On a hand-cranked panel hoist this bracket joins the winch's fixed shaft to its post, a tube of 35 mm diameter that leans 28° forward in use; heights here are taken along it. The shaft, 28 mm thick, crosses 110 mm in front of the post's axis, and the bracket's face toward the wheel lies 21 mm beyond that axis, on the side away from the wheel; from the shaft's centre, a 16 mm brake pin sits 23.5 mm further from the post and 15.3 mm lower, and an M6 spring bolt 15 mm nearer and 37 mm lower. The rope pulls the shaft toward the post with up to 1.5 kN, up to 77 mm out from the face, a brake drum of 125 mm diameter ends 12 mm from the face with an 8 mm lever moving between them, and 3,000 brackets are needed a year.

The rope pulls well outside the plate, so bending governs. To the middle of the 5 mm plate the lever is 77 + 2.5 = 79.5 mm: 1.5 kN x 79.5 mm = 119 N·m.

I use one 5 mm plate with a single fold. The flat part carries shaft, brake pin and bolt, and stays clear of the lever. It folds 48 mm in front of the post's axis, with an inside radius of 10 mm, and the short leg then runs straight at the post's centre and meets the tube squarely for welding.

Toward the post the plate is 185 mm tall, so the bending stress at the fold is 119,000 / (185 x 5² / 6) = 154 MPa. Beside the shaft's weld only part of the width works and the stress is higher, which is why I choose S355. Past the shaft the outline narrows to 61 mm, enough to surround the brake pin.

The two pin holes have 0.2 mm of clearance for welding. The M6 hole is tapped after welding, so heat and spatter don't spoil the thread.

The part in CadQuery (millimetres):

```python
"""Winch bracket, drawn with the post upright along z.

z = 0 is the shaft's height; x = 0 lies 48 mm from the post's axis, toward the wheel.
"""

import math
import cadquery as cq


def sin(angle):
    return math.sin(math.radians(angle))


def cos(angle):
    return math.cos(math.radians(angle))


def polar(radius, angle):
    return (radius * cos(angle), radius * sin(angle))


POST_X = -48
POST_D = 35
POST_LEAN = 28
SHAFT_OUT = 110
BRACKET_X, BRACKET_T, CREASE_OUT = -69, 5, 48  # BRACKET_X: the face toward the wheel
SHAFT_D = 28
CAM_R = 28
CAM_PIN_ANGLE = 241
CAM_PIN_D = 16
SPRING_BOLT = polar(40, 320)

CAM_PIN = polar(CAM_R, CAM_PIN_ANGLE)

# The middle line of the folded sheet
crease = cq.Vector(BRACKET_X - BRACKET_T / 2, -CREASE_OUT, 0)
along = (cq.Vector(POST_X, 0, 0) - crease).normalized()
foot = cq.Vector(POST_X, 0, 0) - along * (POST_D / 2)

# Half the thickness, square to the sheet at its foot and mitred at the crease
across = cq.Vector(along.y, -along.x, 0) * (BRACKET_T / 2)
bend = math.atan2(along.x, along.y)
mitre = cq.Vector(1, -math.tan(bend / 2), 0) * (BRACKET_T / 2)
inside, outside = crease + mitre, crease - mitre

section = [
    (BRACKET_X, -SHAFT_OUT - 60),
    (inside.x, inside.y),
    (foot.x + across.x, foot.y + across.y),
    (foot.x - across.x, foot.y - across.y),
    (outside.x, outside.y),
    (BRACKET_X - BRACKET_T, -SHAFT_OUT - 60),
]
sheet = (
    cq.Workplane("XY", origin=(0, 0, -150))
    .polyline(section)
    .close()
    .extrude(300)
    .edges(cq.selectors.NearestToPointSelector(inside.toTuple()))
    .fillet(2 * BRACKET_T)
    .edges(cq.selectors.NearestToPointSelector(outside.toTuple()))
    .fillet(3 * BRACKET_T)
)

outline = (
    cq.Workplane("YZ", origin=(-100, -SHAFT_OUT, 0))
    .polyline([(120, 50), (-16, 50), (-46, 16), (-46, -45), (50, -135), (120, -135)])
    .close()
    .extrude(200)
    .edges("|X")
    .fillet(6)
)
bracket = sheet.intersect(outline)

# The holes' places are given as they stand in use, with the post leaning forward;
# here the post is upright, so they are turned back about the shaft
leaning = cq.Workplane(
    cq.Plane(
        origin=(BRACKET_X, -SHAFT_OUT, 0),
        xDir=(0, cos(POST_LEAN), -sin(POST_LEAN)),
        normal=(1, 0, 0),
    )
)
for d, at in ((SHAFT_D + 0.2, (0, 0)), (CAM_PIN_D + 0.2, CAM_PIN), (6, SPRING_BOLT)):
    bracket = bracket.copyWorkplane(leaning).pushPoints([at]).hole(d)

result = bracket
```
